Service staff must be able to padlock the racking drive of a circuit breaker. They pull out a slide in the front strip; it shifts a bar across the crank's socket and takes the padlock. Design the slide. Sizes in mm: depth behind the strip's face, height from the floor.

- Travel: 12, by finger, with a stop at both ends.
- Strip: a slit 5 wide, heights 2.8 to 38.2, in a recess whose floor is at depth 8.
- Padlock: a 6 mm shackle must pass ahead of that floor only when the slide is out.
- Cradle rim: depth 45 to 48, with a window 4.9 wide and 12.4 high about height 21.
- Lock bar: 2 thick, level at height 21, 7 deep about depth 34, slanting 12 forward per 10 to the right. The pull must shift it 10 left.
- Room at rest: 88 ahead of the face.
- 3,000 a year.

One pull has to do two things: show a padlock hole and push a bar sideways. A slanted window does the second. It leans 5.4 across the slide's 4.5 thickness, a slope of 12 to 10, so the bar moves 10 for 12 of pull.

Such a window is awkward to cut but easy to mould. Each half of the mould forms one end of it, and they meet on a leaning face, so no side core is needed. Glass-filled PA6 is stiff enough for a thin slide that is pulled by hand.

- **Padlock hole:** 8.5 across, at depth 17. At rest it hides 4.75 behind the recess floor; pulled out, 7.25 of it lies ahead of the floor. With a shackle in it, the slide can't be pushed home: a 6 mm shackle passes only in the last 1.25 of the pull, and the bar can return only about 1 of its 10. At depth 12.5 the whole hole would come ahead of the floor, but the shackle would already pass at 6.25 of pull. A padlocked slide could then be pushed back 5.75, and the bar would return 4.8.
- **Toe:** reaches 21 ahead of the face, for a finger.
- **Stops:** the body's shoulder meets the rim at rest. The tail, 12 high, passes through the rim, and a 3 mm pin across it ends the pull.

The model, in CadQuery:

```python
"""Padlock slide. Drawn in the side view; pulled out by its toe, it shows the hole for a padlock, and its slanted window shifts the lock bar."""

import cadquery as cq

DRAFT = 0.5
POST_D = 3
SHEET = 3
CRADLE_FRONT = 45
SCREW_Z = 21
PADLOCK_T, PADLOCK_TRAVEL = 4.5, 12
PADLOCK_STOP = (CRADLE_FRONT + SHEET + PADLOCK_TRAVEL + POST_D / 2, SCREW_Z)
LOCK_T = 2
LOCK_WIDE = 7
LOCK_Y = 34
LOCK_TRAVEL = 10


def about(middle, half):
    return middle - half, middle + half


tail, end = about(SCREW_Z, 6), PADLOCK_STOP[0] + 6
left, right = [about(y, LOCK_WIDE / 2 + 0.4) for y in about(LOCK_Y, -PADLOCK_T / 2 * PADLOCK_TRAVEL / LOCK_TRAVEL)]

slide = (
    cq.Workplane("XY")
    .moveTo(-19, 3)
    .lineTo(CRADLE_FRONT, 3)
    .lineTo(CRADLE_FRONT, tail[0])
    .lineTo(end - 2, tail[0])
    .tangentArcPoint((2, 2))
    .lineTo(end, tail[1] - 2)
    .tangentArcPoint((-2, 2))
    .lineTo(CRADLE_FRONT, tail[1])
    .lineTo(CRADLE_FRONT, 38)
    .lineTo(0.5, 38)
    .tangentArcPoint((-1.5, -1.5))
    .lineTo(-1, 12)
    .tangentArcPoint((-2, -2))
    .lineTo(-19, 10)
    .tangentArcPoint((-2, -2))
    .lineTo(-21, 5)
    .tangentArcPoint((2, -2))
    .close()
    .extrude(PADLOCK_T, taper=DRAFT)
    .copyWorkplane(cq.Workplane("XY", origin=(0, 0, PADLOCK_T)))
    .moveTo(17, 24)  # so far back that a 6 mm shackle passes only at the end of the pull
    .circle(8.5 / 2)
    .cutBlind(-PADLOCK_T, taper=DRAFT)
)

window = (
    cq.Workplane("XZ", origin=(0, SCREW_Z, 0))
    .polyline([(left[0], 0), (left[1], 0), (right[1], PADLOCK_T), (right[0], PADLOCK_T)])
    .close()
    .extrude(LOCK_T / 2 + 0.4, both=True)
)
padlock_hole = cq.Workplane("XY").moveTo(*PADLOCK_STOP).circle(POST_D / 2).extrude(30, both=True)

result = slide.cut(window).cut(padlock_hole)
```
